Two height-adjustable trays on a serving robot each rest on a bracket at the right-hand post. Datum: the point midway between a row's two screws, on the post's inner face; x inward, y rearward, z up.

- Post: leans back 8°, and each row is square to it. M5 threads 38 mm apart. A slot 22 × 4 mm lies 10 mm farther up the post. There are six rows; the top one is 44 mm farther back than the lowest.
- Tray beam: 3 mm plate with its underside at z 19 and its end at x 6. M4 nuts at x 14, 80 mm apart; the front one is at y −49 on the lowest row and y −93 on the highest.
- The tray must keep its place over the base on every row.
- Load: 50 N down, up to 303 mm ahead of the datum.
- One person fits it. 3,000 a year.

The tray stays put while the rows move back by 44 mm, so something has to slide. I put two slots in the bracket's ledge, 44 mm between end centres. They are 5.5 mm wide for M4 screws, which also takes up play across the robot.

The piece is an angle of 2 mm steel, which fits between beam and post. The ledge is 23 mm wide and runs from y −100 to 46, which holds both slots. The upright web is deepest around the screws and tapers toward the ends.

The worst load is 50 × 303 = 15.2 N·m, or 400 N on each M5 over their 38 mm. The front one also takes 25 N of the load itself, which makes 425 N. In 2 mm sheet that is 42.5 MPa of bearing.

The screw holes are turned by 8° to suit the leaning row. Two 3 mm holes above them take pilot pins, which rest on the floor of the post's slot, so the bracket hangs by itself while it is screwed on. Its weight acts about 23 mm ahead of the datum, and the front pin is only 8 mm ahead, so it droops by 3° until the rear pin meets the slot's roof. The fitter lifts its front end to line up the holes for the first screw. It is powder coated black.

CAD program (CadQuery, mm):

```python
"""Right tray bracket. It hangs in the post by two pins while it is screwed on. Its slots keep the tray in its place at any of the rows, and take up the width.
The brief's datum lies at (211, 0, -22) here, and x runs outward, toward the post."""

import math
import cadquery as cq

SIDES = (-1, 1)
CLEAR = {3: 3.4, 4: 4.5, 5: 5.5, 6: 6.6, 8: 9}  # clearance holes, ISO 273 medium
STUD_D = 3  # self-clinching studs and pins, and their holes
POST_LEAN, POST_Y = 8, -40
POST_X = 240
POST_THICK = 29
HOLE_SPAN = 38  # between the two screws of a row
TRAY_ROW, TRAY_PITCH, TRAY_ROWS, TRAY_SLOT = 475, 63, 6, (22, 4, 10)  # slot: length, width, height above its row
TRAY_Y = -33
TRAY_UNDER = 13
TRAY_SCREWS = [(s * 150, y) for s in SIDES for y in (10, 90)]
TRAY_ABOVE_ROW = 35
CROSS_T = 3
LEDGE_X, LEDGE_W, LEDGE_ENDS = 197, 23, (-100, 46)  # the flange of a tray bracket, and its screws
THIN = 2


def about(size):
    return -size / 2, size / 2


TRAY_HEIGHTS = [TRAY_ROW + k * TRAY_PITCH for k in range(TRAY_ROWS)]

BEAM_HOLES = sorted({y for _, y in TRAY_SCREWS})
BRACKET_PINS = [(y, TRAY_SLOT[2] - (TRAY_SLOT[1] - STUD_D) / 2) for y in about(TRAY_SLOT[0] - TRAY_SLOT[1])]  # they rest on the floor of the post's slot
BRACKET_HOLE = 5.3  # ISO 273 fine

x, (front, rear), row = POST_X - POST_THICK, LEDGE_ENDS, TRAY_UNDER - TRAY_ABOVE_ROW
low = row - 11
first, last = (TRAY_Y - POST_Y - z * math.sin(math.radians(POST_LEAN)) for z in (TRAY_HEIGHTS[0], TRAY_HEIGHTS[-1]))

# The bent sheet has an inside radius of one thickness
bend = 2 * THIN
sheet = (
    cq.Workplane("XZ")
    .moveTo(x, low)
    .lineTo(x, -CROSS_T - bend)
    .tangentArcPoint((x - bend, -CROSS_T), relative=False)
    .lineTo(x - LEDGE_W, -CROSS_T)
    .lineTo(x - LEDGE_W, -CROSS_T - THIN)
    .lineTo(x - bend, -CROSS_T - THIN)
    .tangentArcPoint((x - THIN, -CROSS_T - bend), relative=False)
    .lineTo(x - THIN, low)
    .close()
    .extrude(-front, both=True)
)

# Its outline, seen from the post
outline = (
    cq.Workplane("YZ")
    .polyline([(front, 0), (front, -14), (-38, low), (32, low), (rear, -18), (rear, 0)])
    .close()
    .extrude(x)
)
for y, z, r in [(front, -14, 3), (-38, low, 8), (32, low, 8), (rear, -18, 5)]:
    outline = outline.edges(cq.selectors.NearestToPointSelector((x / 2, y, z))).fillet(r)

# Screw holes and pin holes, square to the leaning post
post_face = cq.Workplane("YZ", origin=(x, 0, row)).transformed(rotate=(0, 0, -POST_LEAN))
screw_holes = (
    post_face.pushPoints([(y, 0) for y in about(HOLE_SPAN)])
    .circle(BRACKET_HOLE / 2)
    .extrude(-THIN)
)
pin_holes = post_face.pushPoints(BRACKET_PINS).circle(STUD_D / 2).extrude(-THIN)

# Slots for the tray's screws
slots = (
    cq.Workplane("XY")
    .pushPoints([(LEDGE_X, y + (first + last) / 2) for y in BEAM_HOLES])
    .slot2D(first - last + CLEAR[5], CLEAR[5], 90)
    .extrude(-CROSS_T - THIN)
)

result = sheet.intersect(outline).cut(screw_holes).cut(pin_holes).cut(slots)
```
